Current of 9 A, and briefly 55 A at stall, enters the motor through this piece, and two per motor make 2,000,000 a year. It must take a push-on receptacle for a 4.8 x 0.5 mm tab, or a soldered 1.5 mm² lead, and bear 50 N pushed or pulled. Along the motor's axis from the mounting face, it passes a plastic floor from 48 to 50 through a slot 5.8 mm wide and 0.46 thick, with a groove 7.4 mm wide inside, carries a spring leaf on a 1.5 mm rivet at 43.25, and may reach 65 behind.

The receptacle fixes the tab at 4.8 x 0.5 mm, so the whole piece is a flat stamping of 0.5 mm C260 brass, which conducts, solders and stakes well. It is 0.04 mm tight in the slot.

Inside the floor, shoulders 7.4 mm wide take the pull of a plug. Outside, the neck's end is staked out into two ears of the same width, which take the push. Either pair bears on 2 x 0.8 x 0.5 = 0.8 mm² of plastic, so 50 N gives 63 MPa; that is to be tested warm. The 5.8 mm neck is wider than the tab, which gives the staking tool metal to spread.

The tab ends at 57, 7 mm behind the floor. Its corners are cut by 1.2 mm to lead the receptacle on, and a 1.8 mm hole takes a soldered lead. A 1.5 mm hole at 43.25 is for the leaf's rivet.

The model, in CadQuery:

```python
"""Terminal. Two shoulders take the pull of a plug, and two ears, staked out of the neck, its push. ears_w=NECK_W: as stamped."""

import cadquery as cq

BELL_END, SPIGOT_Z = 50, 39.5
FLOOR_T = 2
FLOOR_Z = BELL_END - FLOOR_T
TAB_W, TAB_T, TAB_X, TAB_END, TAB_CHAMFER = 4.8, 0.5, 13, 57, 1.2  # tab 4.8 x 0.5, DIN 46244
TAB_HOLE_D, TAB_HOLE_Z = 1.8, 53.6  # takes a soldered lead of 1.5 mm2
SHOULDER_W = 7.4
SHOULDER_H = 1
NECK_W = 5.8
EAR_H = 0.7
RIVET_D = 1.5
LEAF_W = 7.5
BRUSH_Z = SPIGOT_Z + LEAF_W / 2
ears_w = SHOULDER_W

ears_end = BELL_END + EAR_H * (SHOULDER_W - TAB_W) / (ears_w - TAB_W)
terminal = (
    cq.Workplane("XY", origin=(TAB_X, 0, SPIGOT_Z))
    .box(TAB_T, TAB_W, TAB_END - SPIGOT_Z, centered=(False, True, False))
    .edges("|X and >Z")
    .chamfer(TAB_CHAMFER)
)
for width, start, end in ((SHOULDER_W, FLOOR_Z - SHOULDER_H, FLOOR_Z), (NECK_W, FLOOR_Z, BELL_END), (ears_w, BELL_END, ears_end)):
    terminal = terminal.union(
        cq.Workplane("XY", origin=(TAB_X, 0, start)).box(TAB_T, width, end - start, centered=(False, True, False))
    )

holes = (
    cq.Workplane("YZ", origin=(TAB_X, 0, 0))
    .moveTo(0, BRUSH_Z)
    .circle(RIVET_D / 2)
    .moveTo(0, TAB_HOLE_Z)
    .circle(TAB_HOLE_D / 2)
    .extrude(TAB_T)
)

result = terminal.cut(holes)
```
